- Upper half of a tripod's hub. It closes on the lower half at z = 0 and shuts in everything that lies there. Datum: column axis at z = 0, x along the crank shaft.
- Leg pivots: M5 bolts in the plane z = 0, 27 mm from the axis, at −30°, 90° and 210°. Their 8 mm hexagon heads and nuts lie flats level, reach at most 9.75 mm to either side of the leg's middle, and must not turn. Leg hinges are 14 mm wide and leave 11.9 mm radius for what holds them.
- Pinion: 12.2 mm diameter, 7.4 mm wide, centred at x = 0, y = 13.5; 7.6 mm thrust collar, 1.5 mm long, on its +x side; 5 mm shaft toward +x, thrust washer at x = 31.1. A drag spring beyond the washer clamps the bearing between collar and washer with 210 N.
- Column lock toward −y: M5 bolt, 8 mm nut from y = −16.5 to −21.2, shoe 8.6 × 7.6 mm.
- Column collar: 23.1 mm sleeve, 5 mm long, 2 mm key at −y, seated at z = 11.5; 2 mm spring pin through hub and sleeve at z = 9, toward +y.
- Lower half: held by four 2.9 × 9.5 mm tapping screws from below, 17 mm from the axis at 27°, 153°, 210° and 330°, which reach 6.5 mm above z = 0.
- Loads: 490 N upward from the pinion; 20 N across a leg, 930 mm from its pivot.
- Outdoor use; 50,000 a year.

Everything this half encloses lies in the plane z = 0, so all its seats can open downward. One straight-pull injection mould makes them, and only the collar's 2 mm pin hole needs a slide. PA6-GF30 gives the stiffness.

Each leg gets two ears, 4.2 mm thick and 11.5 mm in radius, with 14.4 mm between them for the 14 mm hinge. The long lever of the sideways knock bends the ears at their roots, so gussets thicken them there, and small cored holes keep the lumps from sinking. The hexagon seats are 0.02 mm shallow on the flats, so closing the hub grips heads and nuts of the full 8 mm. M5 hexagons may be as small as 7.78 mm; those are not gripped and can rock about 2.4° either way, but the seats still keep them from turning round. They stop 1.15 mm inside the ears' outer faces.

The 30 mm barrel leaves 3.5 mm of wall round the collar's 23 mm bore, which has a slot for the key. Four screw bosses stand 17 mm from the axis. Two of them flank the pinion, where the 490 N tries to lift this half. Their 2.3 mm pilots let screws cut their own threads.

CAD program (FreeCAD, mm):

```python
"""Hub top."""

import math

import FreeCAD as App
import Part
from FreeCAD import Vector

DRAFT = 0.6
PIN_FIT = 0.015  # a side, as fitted: the collar's spring pin closes to the size of its hole
PIVOT_R = 27
LEG_ANGLES, HUB_ANGLE = (0, 120, 240), 30
BARREL_D, EAR_R, FORK_IN, FORK_OUT, RIB_H, RIB_OUT = 30, 11.5, 7.2, 11.4, 1.8, 12.5
GUSSET, GUSSET_CORE = ((13, 3.7), (20, FORK_IN)), (13.2, 8.2)  # thickens each ear toward its root, which is cored from the seam
SCREW_R = 17
SCREW_ANGLES = (27, 153, 210, 330)
BOSS_D = 7.2
BOSS_H = 9.5
FORKS = [angle - HUB_ANGLE for angle in LEG_ANGLES]
SCREW_PLACES = [
    Vector(SCREW_R * math.cos(math.radians(angle)), SCREW_R * math.sin(math.radians(angle)), 0)
    for angle in SCREW_ANGLES
]
GEARBOX_R, POCKET_R, POCKET_BACK, BEARING_R = 7.5, 6.4, -5.8, 6.2
KNOB_BOSS_R, KNOB_BOSS_END, NUT_Y = 6.8, -24, -16.5
COLLAR_SLEEVE = 5
COLLAR_PIN_Z = 9
COLLAR_PIN_D = 2
KEY_W = 2
KEY_R = 12.2
BOLT_D = 5
HEX_AF = 8
HEAD_H = 3.5
NUT_H = 4.7
WASHER_T = 1
PIVOT_L = 16
PIVOT_ROOM = 0.5
PIVOT_END = (PIVOT_L + HEAD_H) / 2
GUIDE_D = 23
SCREW_PILOT = 2.3
MODULE = 1
TEETH = 10
SHIFT = 0.15
RACK_LINE = 8.35
PITCH_R = MODULE * TEETH / 2
SHAFT_Y = RACK_LINE + PITCH_R + SHIFT * MODULE
PINION_W = 7.4
THRUST_L = 1.5
SHAFT_D = 5
CRANK_IN = 35
DRAG_SPRING_H = 1.9  # 210 N along the shaft brake it with about 250 N mm; 3 kg on the column turn it with 160
BEARING_END = CRANK_IN - 2 * WASHER_T - DRAG_SPRING_H
SHOE_W = 8.6
SHOE_H = 7.6
SHOE_POCKET_END = 14.8

X, Y, Z = Vector(1, 0, 0), Vector(0, 1, 0), Vector(0, 0, 1)


def at_forks(body):
    """The body of the leg along +x, repeated for every leg."""
    return [body.rotated(Vector(), Z, fork) for fork in FORKS]


def polygon_face(points):
    """The flat face within the points."""
    return Part.Face(Part.makePolygon([*points, points[0]]))


def hexagon(across_flats, start, length, first_corner):
    """A hexagonal bar from start toward -y, its first corner at that angle from +x toward +z."""
    r = across_flats / 2 / math.cos(math.radians(30))
    corners = [
        start + Vector(r * math.cos(math.radians(angle)), 0, r * math.sin(math.radians(angle)))
        for angle in range(first_corner, first_corner + 360, 60)
    ]
    return polygon_face(corners).extrude(Y * -length)


def drafted(r, height, place=Vector()):
    """A round post that narrows upward by the draft."""
    return Part.makeCone(r, r - height * math.tan(math.radians(DRAFT)), height, place)


def fork_half():
    """Two ears for one leg, along +x, from the seam upward."""
    height = EAR_R + 1
    lean = height * math.tan(math.radians(DRAFT))
    straight = Part.makePolygon(
        [Vector(PIVOT_R, 0, EAR_R), Vector(0, 0, EAR_R), Vector(0, 0, -EAR_R), Vector(PIVOT_R, 0, -EAR_R)]
    )
    end = Part.Arc(Vector(PIVOT_R, 0, -EAR_R), Vector(PIVOT_R + EAR_R, 0, 0), Vector(PIVOT_R, 0, EAR_R))
    outline = Part.Face(Part.Wire([*straight.Edges, end.toShape()])).extrude(Y * RIB_OUT)
    rib = polygon_face(
        [
            Vector(8, FORK_OUT - 1, 0),
            Vector(PIVOT_R + 9, FORK_OUT - 1, 0),
            Vector(PIVOT_R + 3, RIB_OUT, 0),
            Vector(8, RIB_OUT, 0),
        ]
    ).extrude(Z * RIB_H)

    # the outer side of the ear, rounded along its rim
    outer = (
        polygon_face(
            [Vector(8, 0, 0), Vector(8, FORK_OUT, 0), Vector(8, FORK_OUT - lean, height), Vector(8, 0, height)]
        )
        .extrude(X * (2 * PIVOT_R))
        .common(outline)
    )
    curved = [edge for edge in outer.Edges if not isinstance(edge.Curve, Part.Line)]
    outer = outer.makeFillet(0.8, [max(curved, key=lambda edge: edge.CenterOfMass.y)])

    # the inner side, which bends into the gusset
    root, bend = [Vector(x, y, 0) for x, y in GUSSET]
    turn = math.degrees(math.atan2(bend.y - root.y, bend.x - root.x))
    section = polygon_face(
        [bend, bend + Vector(0, RIB_OUT, 0), bend + Vector(0, RIB_OUT, height), bend + Vector(0, lean, height)]
    )
    inner = (
        section.extrude(X * (2 * PIVOT_R))
        .multiFuse([section.revolve(bend, Z, turn), section.rotated(bend, Z, turn).extrude(root - bend)])
        .removeSplitter()
    )

    ear = inner.common(outer).fuse(rib)
    return ear.fuse(ear.mirror(Vector(), Y))


def hub_seats():
    """The room for pivot pins, pinion, shaft, shoe, bolt and nut, all of which lie in the seam."""
    pivot = hexagon(HEX_AF - 0.04, Vector(PIVOT_R, PIVOT_END + PIVOT_ROOM, 0), 2 * (PIVOT_END + PIVOT_ROOM), 0)
    straight = Part.makePolygon(
        [
            Vector(POCKET_BACK, SHAFT_Y, POCKET_R),
            Vector(POCKET_BACK, 0, POCKET_R),
            Vector(POCKET_BACK, 0, -POCKET_R),
            Vector(POCKET_BACK, SHAFT_Y, -POCKET_R),
        ]
    )
    end = Part.Arc(
        Vector(POCKET_BACK, SHAFT_Y, -POCKET_R),
        Vector(POCKET_BACK, SHAFT_Y + POCKET_R, 0),
        Vector(POCKET_BACK, SHAFT_Y, POCKET_R),
    )
    pocket = Part.Face(Part.Wire([*straight.Edges, end.toShape()])).extrude(
        X * (PINION_W / 2 + THRUST_L - POCKET_BACK)
    )
    shaft = Part.makeCylinder(SHAFT_D / 2 + 0.1, BEARING_END, Vector(0, SHAFT_Y, 0), X)
    shoe = Part.makeBox(
        SHOE_W + 0.4,
        SHOE_POCKET_END,
        SHOE_H + 0.4,
        Vector(-(SHOE_W + 0.4) / 2, -SHOE_POCKET_END, -(SHOE_H + 0.4) / 2),
    )
    bolt = Part.makeCylinder(BOLT_D / 2 + 0.25, -KNOB_BOSS_END, Vector(), Vector(0, -1, 0))
    nut = hexagon(HEX_AF + 0.16, Vector(0, NUT_Y + 0.15, 0), NUT_H + 0.15, 30)
    return pocket.multiFuse([shaft, shoe, bolt, nut, *at_forks(pivot)])


def hub_half(boss_h):
    """What top and base have in common, from the seam upward."""
    gearbox = Part.makeCylinder(GEARBOX_R, 2 * (FORK_OUT - 2), Vector(2 - FORK_OUT, SHAFT_Y, 0), X)
    bearing = Part.makeCylinder(BEARING_R, BEARING_END, Vector(0, SHAFT_Y, 0), X)
    knob_boss = Part.makeCylinder(KNOB_BOSS_R, -KNOB_BOSS_END, Vector(), Vector(0, -1, 0))
    above_seam = Part.makeBox(100, 100, 20, Vector(-50, -50, 0))
    barrel = drafted(BARREL_D / 2, EAR_R)
    bosses = [drafted(BOSS_D / 2, boss_h, place) for place in SCREW_PLACES]
    cores = [
        core
        for side in (-1, 1)
        for core in at_forks(
            Part.makeCone(1.3, 1.15, EAR_R - 3, Vector(GUSSET_CORE[0], side * GUSSET_CORE[1], 0))
        )
    ]
    return (
        gearbox.multiFuse([bearing, knob_boss])
        .common(above_seam)
        .multiFuse([barrel, *at_forks(fork_half()), *bosses])
        .removeSplitter()
        .cut(hub_seats())
        .cut(cores)
    )


guide = Part.makeCylinder(GUIDE_D / 2, EAR_R)
guide_mouth = Part.makeCone(GUIDE_D / 2 + 0.2, GUIDE_D / 2, EAR_R - COLLAR_SLEEVE + 0.5)
keyway = Part.makeBox(KEY_W + 0.1, KEY_R + 0.2, EAR_R, Vector(-(KEY_W + 0.1) / 2, -(KEY_R + 0.2), 0))
collar_pin = Part.makeCylinder(COLLAR_PIN_D / 2 - PIN_FIT, BARREL_D, Vector(0, 0, COLLAR_PIN_Z), Y)
screw_pilots = [Part.makeCylinder(SCREW_PILOT / 2, BOSS_H - 2, place) for place in SCREW_PLACES]

top = hub_half(BOSS_H).cut(guide).cut(guide_mouth).cut(keyway).cut(collar_pin).cut(screw_pilots)

result = top.removeSplitter()
Part.show(result)
```
